- Drives a generator from a petrol engine's shaft by one A-section V-belt, 13 mm wide.
- Engine speed 3,600 rpm; the generator wants about 4,700 and has a pulley of 70 mm outside diameter. Power about 1 kW.
- Datum: belt centre plane.
- Shaft: 20 mm with a 6 x 6 key; its shoulder is 13 mm behind the datum.
- Ahead, a clutch hub presses on this part 12 mm from the datum. The clutch's stationary body, 120 mm across with a 48 mm opening round the hub, ends in the same plane and must not be touched.
- A fixed plate stands 17 mm behind the datum.
- Cold, damp air inside a belt guard.
- Yearly need: 500.

The speeds fix the diameter. The belt's pitch diameter is about 5.5 mm less than the outside diameter, so (70 - 5.5) x 4,700 / 3,600 + 5.5 gives 90 mm.

Torque is only 1,000 W / 377 rad/s = 2.7 N m. Aluminium 6061-T6 carries that easily, and a solid pulley this small is quicker to turn from bar than to cast. The groove is 13 mm wide at the top, 12 deep and 38° between its flanks, in a 20 mm rim; at this diameter ISO 4183 asks for 34°, so the angle is still to be corrected.

The hub is 36 mm in diameter and fills the 25 mm between shaft shoulder and clutch, so the shaft's end bolt can clamp the whole stack. It stands 2 mm ahead of the rim; that step keeps the turning rim off the stationary clutch body. Behind, the rim clears the plate by 7 mm. The keyway is broached right through the 20 mm bore.

CAD program (CadQuery, mm):

```python
"""Crank pulley."""

from math import radians, tan
import cadquery as cq

BUSH_BORE = 20
KEY_20 = (6, 3.5, 2.8)
BELT_W = 13
BELT_ANGLE = 38
GROOVE_DEPTH = 12
GENERATOR_BELT_Y = 560
CRANK_PULLEY_D = 90
PULLEY_W = 20
CLUTCH_SPAN = (497, 548)  # front and rear end of the clutch's hub, measured rearward along the machine, as is GENERATOR_BELT_Y


def spin(profile):
    """Revolves a profile of (radius, z) corners about z."""
    return cq.Workplane("XZ").polyline(profile).close().revolve(360, (0, 0), (0, 1))


def keyway(bore, key, z0, z1):
    """A DIN 6885 keyway in a hub, toward +x."""
    width, _, depth = key
    return cq.Workplane("XY", origin=(0, 0, z0)).box(bore / 2 + depth, width, z1 - z0, centered=(False, True, False))


def groove(d):
    """The corners of a V-groove in a rim of that diameter, from -z to +z."""
    floor = BELT_W / 2 - GROOVE_DEPTH * tan(radians(BELT_ANGLE / 2))
    return [(d / 2, -BELT_W / 2), (d / 2 - GROOVE_DEPTH, -floor), (d / 2 - GROOVE_DEPTH, floor), (d / 2, BELT_W / 2)]


def rim(d, width=PULLEY_W):
    return [(d / 2 - 0.5, -width / 2), (d / 2, 0.5 - width / 2), *groove(d), (d / 2, width / 2 - 0.5), (d / 2 - 0.5, width / 2)]


CRANK_PULLEY_SPAN = (CLUTCH_SPAN[1] - GENERATOR_BELT_Y, 13)


def crank_pulley_profile():
    (z0, z1), b = CRANK_PULLEY_SPAN, BUSH_BORE / 2
    return [(b + 0.5, z0), (18, z0), (18, -PULLEY_W / 2), *rim(CRANK_PULLEY_D), (18, PULLEY_W / 2), (18, z1), (b + 0.5, z1), (b, z1 - 0.5), (b, z0 + 0.5)]


def make_crank_pulley():
    return spin(crank_pulley_profile()).cut(keyway(BUSH_BORE, KEY_20, -50, 50))


result = make_crank_pulley()
```
